Two wrists and the neck of a robot each need a fixed housing, 90 a year, for a hub that turns in two thin bearings of 37 mm outside and 4 mm width, lying 8.5 to 12.5 mm and 17 to 21 mm below the output face and squeezed towards each other by a 55 N spring washer. The hub's 38 mm collar reaches 8 mm down, and four M4 pillars from the servo's plate end 19 mm down, at 15 and 21 mm from the middle; covers leave a 66 mm circle. A wrist's lug, 3.2 mm wide, with round ends whose centres lie 20 degrees apart at 24 mm radius, and reaching 3.5 mm down, must stop about 93 degrees each way under 4 N m. In the neck two 3 mm pins, 80 degrees apart at the same radius and depth, take the lug's place and must stop about 63 degrees each way. The load tilts the hub with 1.5 N m.

The spring squeezes the bearings together, so something must stand between their outer rings. A rib of 35 mm bore and 4.5 mm length does that. The two 36.99 mm seats open to opposite ends, and each bearing is pressed in from its own side. The bearings' centres are 8.5 mm apart, so 1.5 N m puts about 180 N on each.

Everything is round, so it is turned from 6061 bar, and only slot and holes need the mill. The body is 61 mm across to give the four M4 threads metal all round. They are tapped from a face 19 mm down, and a 42 mm collar carries the rear seat 2 mm further between the pillars.

The stop is an arc slot 4 mm wide and 3 mm deep in the front face, whose round ends have their centres at 103 degrees: 93 plus half the lug's 20, or 63 plus half the 80 between the neck's pins. The play in the slot's width adds a degree, so they stop at 94 and 64. At 4 N m the lug pushes with 170 N. A 39 mm mouth clears the hub's collar by 0.5 mm.

The model, in build123d:

```python
"""Wrist housing."""

import math
from collections import namedtuple
from build123d import *

Z = Vector(0, 0, 1)
WRIST_RANGE = (-90, 90)
OVERRUN = 3  # degrees from the controller's limits to the ends of the stop slots
PITCH = {2: 0.4, 2.5: 0.45, 3: 0.5, 4: 0.7, 5: 0.8, 6: 1, 8: 1.25, 12: 1.75, 16: 2}
TAP_DRILL = {2: 1.6, 2.5: 2.05, 3: 2.5, 4: 3.3, 5: 4.2, 6: 5, 8: 6.8, 12: 10.2}
STOP_PIN_OUT = 3.5
STOP_SLOT = 4
EDGE = 0.3  # lead-in chamfer
WRIST_BEARING = (30, 33, 37, 4)
WRIST_BEARING_ZS = (-12.5, -21)
WRIST_STOP_R = 24
PILLAR_AT = (15, 21)
WRIST_SEAT = WRIST_BEARING[2] - 0.01
HAND_LUG = (10, 3.2)  # the hand's stop: degrees each way, and width
WRIST_HOUSING = [(56, -1), (61, -7), (42, -19), (0, -21)], [(39, -1), (WRIST_SEAT, -8.5), (35, WRIST_BEARING_ZS[0]), (WRIST_SEAT, WRIST_BEARING_ZS[1] + WRIST_BEARING[3]), (0, -21)]


def facing(origin, z_dir, x_dir=None):
    return Plane(origin, x_dir=x_dir, z_dir=z_dir).location


def outline(corners, radius=0, plane=Plane.XY):
    with BuildSketch(plane) as sketch:
        Polygon(*corners, align=None)
        if radius:
            fillet(sketch.vertices(), radius)
    return sketch.sketch


FRONT = Plane.XZ  # seen from the front: x across, z up; its normal points to -y


def polar(r, angle, z=0):
    return Vector(r * math.cos(math.radians(angle)), r * math.sin(math.radians(angle)), z)


def grid(xs, ys, zs):
    return [Vector(x, y, z) for x in xs for y in ys for z in zs]


def both(size):
    return -size, size


def stepped(steps, inside=False):
    """The corners (r, z) down one side of a turned piece, with a lead-in on each outer corner."""
    lean, corners = (EDGE if inside else -EDGE), []
    sizes = [d for d, _ in steps[:-1]]
    for k, ((d, top), (_, bottom)) in enumerate(zip(steps, steps[1:])):
        groove = lambda j: 0 <= 2 * j - k < len(sizes) and sizes[2 * j - k] == d and steps[j][1] - steps[j + 1][1] < 2  # a circlip's, whose edges stay sharp
        free = [not 0 <= j < len(sizes) or ((sizes[j] - d) / lean > 5 and not groove(j)) for j in (k - 1, k + 1)]
        corners += [(d / 2 + lean, top), (d / 2, top - EDGE)] if free[0] else [(d / 2, top)]
        corners += [(d / 2, bottom + EDGE), (d / 2 + lean, bottom)] if free[1] else [(d / 2, bottom)]
    return corners


def section(outside, inside):
    return outline(stepped(outside) + stepped(inside, True)[::-1], plane=FRONT)


Holes = namedtuple("Holes", "spots way d depth through thread tap recess sink reamed", defaults=(True, 0, 0, (0, 0), 0, False))


def tapped(size, spots, way, engaged):
    tap = round(engaged + 1.5 * PITCH[size] + 0.1, 1)
    return Holes(spots, way, TAP_DRILL[size], round(tap + 1.5 * PITCH[size] + 0.1, 1), False, size, tap)


def drill(*groups):
    """Cuts groups of holes in the part that is being built."""
    for holes in groups:
        with Locations(*(facing(spot, -holes.way) for spot in holes.spots)):
            for d, depth in ((holes.d, holes.depth), (holes.thread, holes.tap), holes.recess):
                if d:
                    Cylinder(d / 2, depth, align=(Align.CENTER, Align.CENTER, Align.MAX), mode=Mode.SUBTRACT)
            if holes.sink:
                Cone(holes.d / 2, holes.sink / 2, (holes.sink - holes.d) / 2, align=(Align.CENTER, Align.CENTER, Align.MAX), mode=Mode.SUBTRACT)


def arc_slot(r, middle, half, width, plane):
    with BuildSketch(plane) as slot:
        SlotArc(Edge.make_three_point_arc(*(polar(r, middle + turn) for turn in (-half, 0, half))), width)
    return slot.sketch


def stop_slot(r, middle, half, z, width=STOP_SLOT):
    """The arc that a stop lug or pin runs in: so many degrees each way, and the overrun, to the centres of its round ends."""
    return arc_slot(r, middle, half + OVERRUN, width, Plane.XY.offset(z))


def half_of(span):
    return (span[1] - span[0]) / 2


WRIST_HOUSING_HOLES = dict(pillars=tapped(4, grid(both(PILLAR_AT[0]), both(PILLAR_AT[1]), [-19]), Z, 8))


def wrist_slot():
    return stop_slot(WRIST_STOP_R, 0, half_of(WRIST_RANGE) + HAND_LUG[0], -STOP_PIN_OUT - 0.5)


with BuildPart() as housing:
    revolve(section(*WRIST_HOUSING), Axis.Z)
    extrude(wrist_slot(), amount=STOP_PIN_OUT, mode=Mode.SUBTRACT)
    drill(*WRIST_HOUSING_HOLES.values())

result = housing.part
```
